A cover shields the battery and a controller box on a field robot's right side. This piece forms its outer side and top. Datums: beam centreline (outboard), rocker axis (forward) and soil.

- Lie against brackets 208 mm outboard, with M6 screws at (forward, height) 1341, 783; 1423, 783; 376, 815; 424, 721, and M5 at 1295, 722.
- Cover the battery, up to 1005 mm high and 120 mm inboard, and its plugs, which end 24 mm forward.
- Reach down past cable glands at 717 mm; the fork below reaches 675.
- Give access to a box 450 × 272 mm, centred 815 forward and 865 high.
- Slide on from the front past an 80 mm square post on the datum axes.
- Clear a beam end and its link, 850 to 1150 mm forward and 17 mm or more inboard, whose top rises from 1020 to about 1060 as the suspension moves.
- Join a front panel sloping 50°.
- 2 a year.

Side and top are one sheet with a single fold, so no seam between them faces the rain. I use 2 mm aluminium 5052, which folds well and keeps a panel over 1.5 m long easy to handle.

The top is 1024 mm above the soil, 17 mm clear of the battery inside, and reaches 136 mm inboard to cover it. The lower edge at 690 mm hides the glands and stays above the fork. The sheet runs 25 mm behind the rocker axis, past the battery plugs.

A notch in the top, 100 mm wide and open to the rear, lets the post enter as the cover slides on. A second cut-out, 390 × 136 mm, lets the beam end and its link rise through. The front is cut at 50° to meet the sloping panel.

The access opening is 560 × 290 mm. Four 6.4 mm holes beside it take press-in nuts for a door. The laser cuts everything before folding.

The part in CadQuery (millimetres):

```python
"""Cover side. Side and top in one; x runs rearward from the rocker axis (forward is -x), y up from the soil,
z inward from the outer face, which stands 210 outboard of the beam centreline."""

from math import radians, sin, tan
import cadquery as cq

BOTH = (-1, 1)

BROAD = 80
THIN_PLATE = 3
CLEAR = {3: 3.4, 4: 4.5, 5: 5.5, 6: 6.6, 8: 9, 10: 11, 12: 13.5}  # clearance holes by thread
TRACK = 2500
SIDE_X = TRACK / 2
BEAM_Y = -1120
LINK_TOP = (1206, -880, 990)
GUARD_Y = 1295
GUARD_OUT = 1455
SKIN = 2
COVER_OUT, COVER_IN, COVER_FRONT, COVER_BACK, COVER_FOOT, COVER_TOP = GUARD_OUT + THIN_PLATE + SKIN, 1114, -1512, 25, 690, 1024
SLOPE_RUN, SLOPE_ANGLE = 82, 50
SLOPE_DROP = SLOPE_RUN * tan(radians(SLOPE_ANGLE))
COVER_W = COVER_OUT - COVER_IN
DOOR_Y, DOOR_Z, DOOR_L, DOOR_H = -820, 858, 636, 304
DOOR_SCREWS = [(a * 298, b * 90) for a in BOTH for b in BOTH]
STAY_SCREWS, TRAY_SCREWS, GUARD_SCREW_Z = [(-1341, 783), (-1423, 783)], [(-376, 815), (-424, 721)], 722


def block(x, y, z):
    """A block between (from, to) on each axis."""
    return cq.Workplane("XY", origin=(x[0], y[0], z[0])).box(x[1] - x[0], y[1] - y[0], z[1] - z[0], centered=False)


def about(size, middle=0):
    return middle - size / 2, middle + size / 2


# sheet folded on an inner radius of one thickness
part = (
    cq.Workplane("YZ", origin=(COVER_FRONT, 0, 0))
    .moveTo(COVER_FOOT, 0)
    .lineTo(COVER_TOP - 2 * SKIN, 0)
    .tangentArcPoint((COVER_TOP, 2 * SKIN), relative=False)
    .lineTo(COVER_TOP, COVER_W)
    .lineTo(COVER_TOP - SKIN, COVER_W)
    .lineTo(COVER_TOP - SKIN, 2 * SKIN)
    .tangentArcPoint((COVER_TOP - 2 * SKIN, SKIN), relative=False)
    .lineTo(COVER_FOOT, SKIN)
    .close()
    .extrude(COVER_BACK - COVER_FRONT)
)

knee = COVER_FRONT + SLOPE_RUN
fold, edge = COVER_TOP - 2 * SKIN, knee + SKIN * sin(radians(SLOPE_ANGLE))
slope = (
    cq.Workplane("XY")
    .polyline([
        (COVER_FRONT, COVER_TOP - SLOPE_DROP),
        (knee - 2 * SKIN / tan(radians(SLOPE_ANGLE)), fold),
        (edge, fold),
        (edge, COVER_TOP),
        (COVER_FRONT, COVER_TOP),
    ])
    .close()
    .extrude(COVER_W)
)
door = block(about(DOOR_L - 76, DOOR_Y), about(DOOR_H - 14, DOOR_Z), (0, SKIN)).edges("|Z").fillet(15)

part = (
    part.cut(slope)
    .cut(block((-BROAD / 2 - 8, COVER_BACK), about(20, COVER_TOP), about(BROAD + 20, COVER_OUT - SIDE_X)))
    .cut(block((BEAM_Y - 100, LINK_TOP[1] + 50), about(20, COVER_TOP), (COVER_OUT - SIDE_X, COVER_W)))  # the front beam's end rises here
    .cut(door)
)

for d, spots in (
    (6.4, [(DOOR_Y + y, DOOR_Z + z) for y, z in DOOR_SCREWS]),
    (CLEAR[6], STAY_SCREWS + TRAY_SCREWS),
    (CLEAR[5], [(-GUARD_Y, GUARD_SCREW_Z)]),
):
    part = part.cut(cq.Workplane("XY").pushPoints(spots).circle(d / 2).extrude(SKIN))

result = part
```
